The free end of a long horizontal screw needs support inside the hollow rod that travels over it. Design the sliding piece between them.

The rod's bore is honed steel, 177.8 mm. It slides past at 20.6 mm/s for 3,500 mm, while your piece stays with the screw. The screw turns at 49 rpm in a sealed ball bearing, 80 x 140 x 26 mm, which your piece must hold endwise both ways. The bearing goes in from the front.

The load is at most half the screw's weight, 3.7 kN, with no thrust. The rod is closed at its front end, so about 0.5 litre of air a second must get past. Nobody can reach this place for greasing. Length is limited to 80 mm. Annual need: two.

Slow sliding on honed steel, with grease put in only once, suits phosphor bronze. The outside is 177.4 mm, 0.4 mm smaller than the bore, and 70 mm long. Without its chamfers and grooves, 52 mm bears: 3,700 / (177.4 × 52) = 0.4 MPa. At that pressure, two grease grooves 6 mm wide can be packed for life.

The bearing sits in a 140 mm bore, 45 mm deep, against a shoulder of 124 mm. A groove for a 4 mm circlip holds it from the front. The bearing lies close to the middle of the length, so the load does not tip the shoe.

The sealed bearing would make the shoe almost a piston. Four 8 mm holes run through the wall on a 160 mm circle. They offer 201 mm², so air passes at about 2.5 m/s.

Running face and bearing seat are turned in one holding, which keeps them concentric. Outer edges have 3 mm chamfers.

The model, in build123d:

```python
"""Tip shoe."""

from build123d import *

ROD_BORE = 177.8  # cylinder tube, bought peeled, bored true to its outside and honed H9 for the tip shoe
TIP_BEARING = (80, 140, 26)  # 6216-2RS
TIP_SHOE_D = ROD_BORE - 0.4
TIP_SHOE_LEN = 70
TIP_SEAT = 45
TIP_SHOULDER_D = 124
TIP_GROOVE = (TIP_BEARING[1] + 4, TIP_SEAT - TIP_BEARING[2] - 4.15, 4.15)  # DIN 472 140 x 4
TIP_GREASE = [(TIP_SHOE_D - 3, z, 6) for z in (17, 47)]  # packed for life: the shoe bears with 0.4 MPa
TIP_VENT_D, TIP_VENT_CIRCLE, TIP_VENT_ANGLES = 8, 160, [90 * i for i in range(4)]
TIP_OUTSIDE = [(TIP_SHOE_D, 0, 3), (TIP_SHOE_D, TIP_SHOE_LEN, 3)]
TIP_INSIDE = [(TIP_BEARING[1], 0, 1), (TIP_BEARING[1], TIP_SEAT), (TIP_SHOULDER_D, TIP_SEAT), (TIP_SHOULDER_D, TIP_SHOE_LEN, 1)]
FLIP = Rot(X=180)
CUT = Mode.SUBTRACT


def chamfered(outside, inside):
    """The corners (diameter, z) of a turned section, outside then inside, both from front to rear. A third number is a chamfer."""
    loop, sides = [*outside, *reversed(inside)], ([], [])
    for k, corner in enumerate(loop):
        here = Vector(corner[0] / 2, corner[1])
        spots = [here]
        if len(corner) > 2:
            spots = [here + (Vector(n[0] / 2, n[1]) - here).normalized() * corner[2] for n in (loop[k - 1], loop[(k + 1) % len(loop)])]
        sides[k >= len(outside)].extend((2 * p.X, p.Y) for p in spots)
    return sides[0], sides[1][::-1]


def half_section(outside, inside=None):
    outer, inner = chamfered(outside, inside or [(0, outside[0][1]), (0, outside[-1][1])])
    with BuildSketch(Plane.XZ) as section:
        Polygon(*[(d / 2, z) for d, z in outer + inner[::-1]], align=None)
    return section.sketch


def ring_section(outer, inner, start, length):
    return half_section([(outer, start), (outer, start + length)], [(inner, start), (inner, start + length)])


def groove_section(groove, beyond):
    """A groove (floor diameter, z, width), cut from the diameter beyond."""
    return ring_section(max(groove[0], beyond), min(groove[0], beyond), groove[1], groove[2])


def on_circle(circle, angles, z=0, front=False):
    """Places on a bolt circle that look rearward, or forward from a front face."""
    return [Rot(Z=a) * Pos(circle / 2, 0, z) * (FLIP if front else Location()) for a in angles]


with BuildPart() as shoe:
    revolve(half_section(TIP_OUTSIDE, TIP_INSIDE), Axis.Z)
    revolve(groove_section(TIP_GROOVE, TIP_BEARING[1] - 2), Axis.Z, mode=CUT)
    for groove in TIP_GREASE:
        revolve(groove_section(groove, TIP_SHOE_D + 2), Axis.Z, mode=CUT)
    with Locations(*on_circle(TIP_VENT_CIRCLE, TIP_VENT_ANGLES)):
        Hole(TIP_VENT_D / 2)

result = shoe.part
```
